- Swings a rubber roller against a tape drive's capstan and carries a tape post with it. One per drive, 50,000 a year.
- Datum: the pivot, with the arm at rest. x points right, y rearward.
- Standing up from it: the roller's axle at (-17.7, 0) and the tape post at (-13, 5.3).
- Hanging down from it: the pivot shaft, and a drive pin at (5.0, -6.75) that runs in a slot of the deck.
- All four have 1.7 mm tails that widen to 2.5 mm when they are upset.
- The arm turns 83.6 degrees, 0.1 mm above the deck. A seated cartridge's floor lies 3.7 mm above the deck.
- The roller presses with about 1.5 N, 10.75 mm above the deck.
- Indoor air; it works beside the tape, so it must not shed rust.

There are only 3.6 mm between the arm's underside and the cartridge, so a flat stamping suits it: 1 mm steel DC01, nickelled against rust.

Three straight arms 5.2 mm wide join the pivot to the axle, the post and the drive pin, with an 8 mm disc at the pivot. The width leaves 1.35 mm of metal on each side of a countersink.

The load is small, but it acts 10.2 mm above the sheet's middle. At the axle's countersink 2.7 mm of width remains, so the stress is at most 1.5 x 10.2/(2.7 x 1²/6) = 34 MPa.

The holes are countersunk 0.4 mm on the side away from each pin. The upset tails then end flush, and nothing rubs on the deck or stands up toward the cartridge. A 1.5 mm pilot hole locates the blank in the press tool.

CAD program (CadQuery, mm):

```python
"""Pinch arm."""

from math import atan2, cos, degrees, dist, radians, sin
import cadquery as cq


def polar(r, angle, about=(0, 0)):
    return about[0] + r * cos(radians(angle)), about[1] + r * sin(radians(angle))


def heading(a, b):
    return degrees(atan2(b[1] - a[1], b[0] - a[0]))


def less(a, b):
    return a[0] - b[0], a[1] - b[1]


SHEET = 1
STAKE_HOLE = 1.7
STAKE_CONE = 2.5
PINCH = (39, 66)
PINCH_L = 17.7
TAKE_UP = (26, 71.3)
PINCH_ROLLER = polar(PINCH_L, 180, PINCH)
PINCH_CRANK = (8.4, -53.5)  # the drive pin's distance and angle from the pivot; so long that the roller closes only once the tape is in place
PINCH_PIN = polar(*PINCH_CRANK, PINCH)


def slot(a, b, width):
    return (
        cq.Workplane("XY")
        .moveTo((a[0] + b[0]) / 2, (a[1] + b[1]) / 2)
        .slot2D(dist(a, b) + width, width, heading(a, b))
        .extrude(SHEET)
    )


pin, roller, guide = (less(q, PINCH) for q in (PINCH_PIN, PINCH_ROLLER, TAKE_UP))

p = cq.Workplane("XY").circle(4).extrude(SHEET)
for end in (pin, roller, guide):
    p = p.union(slot((0, 0), end, 5.2))

# for the press tool
p = p.cut(cq.Workplane("XY").moveTo(pin[0] / 2, pin[1] / 2).circle(1.5 / 2).extrude(SHEET))

# Holes for staked pins, countersunk from below (where y is reversed) and from above
p = (
    p.faces("<Z").workplane(origin=(0, 0, 0))
    .pushPoints([(x, -y) for x, y in (roller, guide)])
    .cskHole(STAKE_HOLE, STAKE_CONE, 90)
    .faces(">Z").workplane(origin=(0, 0, SHEET))
    .pushPoints([pin, (0, 0)])
    .cskHole(STAKE_HOLE, STAKE_CONE, 90)
)

result = p
```
